Design the top plate that keeps dropped paper clips and fingers off a classroom robot's controller, yet lets pupils see the circuit. It rests on four post ends, at 39.5 mm left and right and 43 mm front and rear of the centre, each with an M3 thread 6 mm deep. The controller below reaches 5.5 mm beyond the post centres on every side, and its tallest parts end 2 mm under the post ends. Expect a fingertip push of about 10 N, indoor use and frequent removal by pupils; yearly need is 1,000.

A flat sheet does the whole job, so this is smoked acrylic cut by laser, with no tool to pay for.

It covers the controller exactly, at 90 × 97 mm. The corners have a 5.5 mm radius centred on the screw holes, so the edge keeps an even 3.8 mm around each 3.4 mm hole and no corner is sharp.

Thickness is 3 mm. Taken as a beam across 86 mm, a 10 N push at the middle bends it 10 × 86³ / (48 × 3,000 × 202) = 0.2 mm. Doubled, because only the corners are held, that is still well inside the 2 mm gap. An M3 × 8 screw then enters the post by 5 mm. With a 2 mm sheet it would reach the bottom of the 6 mm thread and might not clamp.

There are no other openings, so nothing falls through, but the cover must come off to reach the board's face.

The part in OpenSCAD (millimetres):

```openscad
// Cover.

$fn = 96;

M3_CLEAR = 3.4;
ACRYLIC = 3;
POST_X = 79;
POST_Y = 86;
POST_MARGIN = 5.5;
BOARD_W = POST_X + 2 * POST_MARGIN;
BOARD_L = POST_Y + 2 * POST_MARGIN;
POSTS = [for (t = [-1, 1], s = [1, -1]) [s * POST_X / 2, t * POST_Y / 2]];

eps = 0.01;

// A flat outline with rounded corners.
module rounded(width, length, radius) {
    offset(r = radius)
        square([width - 2 * radius, length - 2 * radius], center = true);
}

difference() {
    linear_extrude(ACRYLIC)
        rounded(BOARD_W, BOARD_L, POST_MARGIN);

    for (p = POSTS)
        translate([p[0], p[1], -eps])
            cylinder(d = M3_CLEAR, h = ACRYLIC + 2 * eps);
}
```
